A manned multicopter stands on four rigid loops. This is the front right one, joined at each end to a root stub on the frame.

In mm from the floor under the cross beam (x left, y aft, z up):

- Rear stub ends at (−190, −199, 259), pointing along (−0.41, −0.63, −0.66).
- Front stub ends at (−215, −640, 128), pointing along (−0.77, −0.41, −0.49).
- Each stub is 40 in diameter and has a spigot 31.6 in diameter and 50 long, which goes into the leg. The stubs come loose, and are welded to the frame together with the leg.
- The leg must come down close to the floor, z 0, with room for 12.5 of foam under its rear half.
- Each root takes 125 N m for every g of landing; design for 3 g.
- The joints are welded. 20 a year.

At 3 g each end carries 375 N m. Tube of 40 × 4 has 3.7 cm³, so about 101 MPa. That is comfortable in unwelded 6061-T6 but close to the limit of welded metal, which is why the spigots matter: they carry the bending past the weld. The 32 mm bore slides over them with 0.4 mm of play. They point 26° apart, so the leg can't go over both once the stubs are fixed: push both loose stubs into the leg up to their shoulders, then bring the loop sideways to the frame and weld it.

I extend both stub directions downward and join them with one low, nearly level run. That leaves two bends, about 42° and 126°, both at 80 mm radius so the mandrel bender needs one tool. The outside of each bend stretches by about 20/80, or 25%. T6 tube stands only about 12% and would crack, so buy the tube as T4, which stands 22 to 25%, bend it, and age it to T6 before welding. That leaves nothing to spare at 25% and falls short at 22%, so make a trial bend of 126° first and check it, and the first legs, for cracks. If they crack, the radius must grow to 90 mm: the stretch falls to 20/90, or 22%, and the front end keeps 54 mm of straight for its spigot. The straight left at the front end is 74 mm, longer than the 50 mm spigot; at the rear it is about 306 mm. The bender leaves square ends, which suit the stubs' shoulders. The lowest metal is about 5 mm above the floor, near the front bend.

The model, in CadQuery:

```python
"""Front leg right."""

import cadquery as cq

FRAME_WIDTH = 30
LEG_TUBE = (40, 4)
FRAME_IN = 125
FRAME_OUT = FRAME_IN + FRAME_WIDTH
LEG_RADIUS = 80
STUB = 70
DOUBLER_THICK = 6
ROOT_X = FRAME_OUT + DOUBLER_THICK
FRONT_LEG = ((ROOT_X, -155, 305), (327, -412, 36), (392, -735, 16), (ROOT_X, -611, 162))


def flip(vector):
    """The same point or direction on the right-hand side."""
    vector = cq.Vector(vector)
    return cq.Vector(-vector.x, vector.y, vector.z)


def leg_corners(corners):
    first, second, third, last = (cq.Vector(corner) for corner in corners)
    return [
        first + (second - first).normalized() * STUB,
        second,
        third,
        last + (third - last).normalized() * STUB,
    ]


corners = [flip(point) for point in leg_corners(FRONT_LEG)]
path = cq.Wire.makePolygon(corners).fillet(LEG_RADIUS)
outside = LEG_TUBE[0]
inside = LEG_TUBE[0] - 2 * LEG_TUBE[1]

start, heading = corners[0], (corners[1] - corners[0]).normalized()
result = (
    cq.Workplane(cq.Plane(origin=start, normal=heading))
    .circle(outside / 2)
    .circle(inside / 2)
    .sweep(path)
)
```
